Output shaft for a bolt tightening unit: 200 N m both ways, 291 rpm, and a 100 N push from the socket. All distances run back from its tip.
- Socket: 5/8 inch driving square to ISO 1174-2, with a 4 mm cross pin at 10 mm.
- Shaft seal for 22 mm, from 33 to 37 mm; oil mist outside.
- A fixed bronze washer, 22.3 mm bore and 27.4 mm outside, shows its rear face at 39.3 mm.
- Bearings 6804 (20 mm bore, inner ring 23.8 mm outside) at 41.5 to 48.5 and 88 to 95 mm. The front one's outer ring is backed from behind.
- Between the bearings the housing's bore is 26 mm.
- The gearbox's last carrier has a splined hole, 38 teeth of module 0.5 at 25°, from 105 to 118.5 mm.

We build 400 units a year with one each.

Torque and wear on the square call for hardened steel. 42CrMo4 is turned, the square milled, the spline hobbed, and after hardening the bearing and seal seats are ground.

The standard square, 15.88 mm, is the most stressed plain section: 200 / (0.208 × 0.01588³) = 240 MPa in shear. It ends in 3 mm radii, because a sharp corner there would start a crack. Between the spline and the rear bearing a neck of 17.6 mm lies just under the tooth roots, so the hob runs out freely. It sees 187 MPa and blends out with 4 mm radii.

A 27 mm collar stands between the front bearing and the bronze washer. The push goes through it into the bearing, and a pull goes into the washer with 0.1 mm of play. No ring groove weakens the shaft. The collar's rear step is 23.5 mm, so it touches the inner ring only. Both bearings are pressed on from the spline end.

CAD program (FreeCAD, mm):

```python
"""Spindle. z = 0 is its spline end, and its tip is at z = 118.5; the Z_ sizes are stations from the whole unit's rear face."""

import math
import FreeCAD as App
import Part
from FreeCAD import Vector

TIGHT = 0.01
EDGE = 0.4
CAP_L, GASKET_T, BRACKET_L, FRAME_L, MOTOR_FLANGE_L, ADAPTER_L = 26, 1, 8, 128, 11, 25
REAR_CASE_L, FRONT_CASE_L, SENSOR_FLANGE_L, COVER_ROOM, MOUNT_L, NOSE_L = 62, 57, 15, 36, 15, 37
Z_FRONT_CASE = CAP_L + GASKET_T + BRACKET_L + FRAME_L + MOTOR_FLANGE_L + ADAPTER_L + REAR_CASE_L
Z_MOUNT = Z_FRONT_CASE + FRONT_CASE_L + SENSOR_FLANGE_L + COVER_ROOM
Z_NOSE = Z_MOUNT + MOUNT_L
Z_TIP = Z_NOSE + NOSE_L
B6804 = (20, 32, 7, 23.8)
NOSE_SEAL = (22, 30, 4)
FACE_DOG_H = 3.5
Z_SPINDLE_FRONT = Z_MOUNT + FACE_DOG_H
CASE_SPIGOT_L = 4
BEARING_PLATE_L = 9
SPLINE, BACKLASH, PRESSURE_ANGLE = (0.5, 38), 0.08, 25
LARGE_FACE = 26
SHIM_T = 1
END_PLAY = 0.1
LARGE_CHEEK = 7
LARGE_WINDOW_L = LARGE_FACE + 2 * (SHIM_T + END_PLAY)
CAGE_GAP = 1
INNER_ABUTMENT = 23.5  # bears on the inner ring of a 6804 only
THRUST_T = 0.8
LARGE_WEB = LARGE_CHEEK + LARGE_WINDOW_L + 0.3
Z_BEARING_PLATE = Z_FRONT_CASE - CASE_SPIGOT_L
Z_CAGE_3 = Z_BEARING_PLATE + BEARING_PLATE_L + CAGE_GAP
Z_SPINDLE = Z_CAGE_3 + LARGE_WEB
SPINDLE_COLLAR_D = 27
MOUNT_LIP = 1.5
Z_SPINDLE_SHOULDER, Z_SPINDLE_WASHER = Z_SPINDLE_FRONT + B6804[2], Z_NOSE - MOUNT_LIP - THRUST_T
SQUARE = 15.88
SQUARE_L = 19
TIP_CHAMFER = 1.5
SQUARE_BLEND, SQUARE_LEAD = 3, 1
PIN_HOLE, PIN_HOLE_BACK = 4, 10  # the socket's cross pin
SPLINE_D, SPLINE_L, NECK_D, NECK_L, NECK_BLEND, SHOULDER_BLEND = 19.8, 14, 17.6, 6, 4, 0.3  # 187 MPa in the neck at 200 N m
SPINDLE_L = Z_TIP - Z_SPINDLE
SPINDLE_OUT = [(z - Z_SPINDLE, d) for z, d in [
    (Z_SPINDLE, SPLINE_D), (Z_SPINDLE + SPLINE_L + NECK_L, B6804[0] + TIGHT), (Z_SPINDLE_SHOULDER, INNER_ABUTMENT),
    (Z_SPINDLE_SHOULDER + 0.6, SPINDLE_COLLAR_D), (Z_SPINDLE_WASHER - END_PLAY, NOSE_SEAL[0]), (Z_TIP, 0)]]


def polar(r, angle):
    return r * math.cos(math.radians(angle)), r * math.sin(math.radians(angle))


def contour(steps):
    """The (r, z) corners of a turned outline, with a chamfer on every edge that stands out."""
    radii = [None] + [d / 2 for _, d in steps[:-1]] + [None]
    points = []
    for (z, _), before, after in zip(steps, radii, radii[1:]):
        rise = 9 if before is None else -9 if after is None else after - before
        c = min(EDGE, abs(rise) / 2)
        if rise > 0:
            points += [(before, z)] * (before is not None) + [(after - c, z), (after, z + c)]
        else:
            points += [(before, z - c), (before - c, z)] + [(after, z)] * (after is not None)
    return points


def turned(edges):
    """Revolve a closed outline in the YZ plane, where the seam falls between two spline teeth."""
    return Part.Face(Part.Wire(edges)).revolve(Vector(0, 0, 0), Vector(0, 0, 1), 360)


def polygon(points):
    """The edges of a closed polygon through (r, z) points in the YZ plane."""
    return Part.makePolygon([Vector(0, r, z) for r, z in points + points[:1]]).Edges


def half_section(outside):
    return polygon(contour(outside) + [(0, outside[-1][0]), (0, outside[0][0])])


def waist_section(d, start, end, blend):
    """A shallow waist: its floor runs from start to end, and blends out beyond them."""
    r, diagonal = d / 2 + blend, blend * math.sqrt(0.5)
    low, floor_start = Vector(0, r, start - blend), Vector(0, d / 2, start)
    floor_end, high = Vector(0, d / 2, end), Vector(0, r, end + blend)
    return [
        Part.Arc(low, Vector(0, r - diagonal, start - diagonal), floor_start).toShape(),
        Part.LineSegment(floor_start, floor_end).toShape(),
        Part.Arc(floor_end, Vector(0, r - diagonal, end + diagonal), high).toShape(),
        Part.LineSegment(high, low).toShape(),
    ]


def tip_d(gear):
    return gear[0] * (gear[1] + 2)


def half_tooth(gear, thin, r):
    """The angle from the middle of a tooth to its flank at radius r."""
    alpha, pitch_r = math.radians(PRESSURE_ANGLE), gear[0] * gear[1] / 2
    roll = math.acos(min(pitch_r * math.cos(alpha) / r, 1))
    return math.degrees((math.pi * gear[0] / 2 - thin) / (2 * pitch_r) + math.tan(alpha) - alpha - math.tan(roll) + roll)


def tangent_arc(start, tangent, end):
    """An arc from start to end that leaves start along the tangent."""
    chord = end - start
    t, c = Vector(tangent).normalize(), Vector(chord).normalize()
    middle = start + (t + c) * (chord.Length / (2 * (1 + t.dot(c))))
    return Part.Arc(start, middle, end).toShape()


def teeth(gear):
    """Involute outline with a tooth on +x."""
    m, count = gear
    pitch_r, step = m * count / 2, 360 / count
    base_r = pitch_r * math.cos(math.radians(PRESSURE_ANGLE))
    low, top = max(base_r, pitch_r - m), pitch_r + 1.05 * m
    root_r = pitch_r - 1.25 * m
    root_half = step / 2 - math.degrees(0.35 * m / pitch_r)

    def half(r):
        return half_tooth(gear, BACKLASH, r)

    edges = []
    for k in range(count):
        def spot(r, angle):
            return Vector(*polar(r, k * step + angle), 0)

        flanks, blends = [], []
        for side in (-1, 1):
            foot, root = spot(low, side * half(low)), spot(root_r, side * root_half)
            flanks.append(Part.Arc(*[spot(r, side * half(r)) for r in (low, pitch_r, top)]).toShape())
            blends.append(tangent_arc(foot, foot * -1, root))
        tip = Part.LineSegment(spot(top, -half(top)), spot(top, half(top))).toShape()
        gap = Part.LineSegment(spot(root_r, root_half), spot(root_r, step - root_half)).toShape()
        edges += [blends[0], flanks[0], tip, flanks[1], blends[1], gap]
    return Part.Face(Part.Wire(edges))


def round_edges(piece, d):
    """The circles of that diameter, from the rear."""
    circles = [e for e in piece.Edges if isinstance(e.Curve, Part.Circle) and abs(e.Curve.Radius - d / 2) < 0.001]
    return sorted(circles, key=lambda e: e.CenterOfMass.z)


def square_side():
    """What is cut away beside the +x flat of the square, with the blend at its foot and the socket's lead-in."""
    x, floor, top = SQUARE / 2, SPINDLE_L - SQUARE_L - SQUARE_BLEND, SPINDLE_L + SQUARE_LEAD
    diagonal = SQUARE_BLEND * math.sqrt(0.5)
    points = [Vector(px, -SQUARE, pz) for px, pz in [
        (x + SQUARE_BLEND, floor), (x + 20, floor), (x + 20, top), (x - 2 * SQUARE_LEAD, top),
        (x, SPINDLE_L - SQUARE_LEAD), (x, floor + SQUARE_BLEND)]]
    middle = Vector(x + SQUARE_BLEND - diagonal, -SQUARE, floor + SQUARE_BLEND - diagonal)
    blend = Part.Arc(points[-1], middle, points[0]).toShape()
    outline = Part.Wire(Part.makePolygon(points).Edges + [blend])
    return Part.Face(outline).extrude(Vector(0, 2 * SQUARE, 0))


spindle = turned(half_section(SPINDLE_OUT))
spindle = spindle.makeFillet(SHOULDER_BLEND, [round_edges(spindle, B6804[0] + TIGHT)[-1]])
spindle = spindle.cut(turned(waist_section(NECK_D, SPLINE_L, SPLINE_L + NECK_L, NECK_BLEND)))

r = NOSE_SEAL[0] / 2
spindle = spindle.cut(turned(polygon(
    [(r - TIP_CHAMFER, SPINDLE_L), (r + 1, SPINDLE_L - TIP_CHAMFER - 1), (r + 1, SPINDLE_L)])))

side = square_side()
for angle in (0, 90, 180, 270):
    spindle = spindle.cut(side.rotated(Vector(0, 0, 0), Vector(0, 0, 1), angle))

spindle = spindle.cut(Part.makeCylinder(
    PIN_HOLE / 2, 2 * SQUARE, Vector(0, -SQUARE, SPINDLE_L - PIN_HOLE_BACK), Vector(0, 1, 0)))

spline = teeth(SPLINE).extrude(Vector(0, 0, SPLINE_L))
spindle = spindle.cut(Part.makeCylinder(tip_d(SPLINE), SPLINE_L).cut(spline))

result = spindle.removeSplitter()
Part.show(result)
```
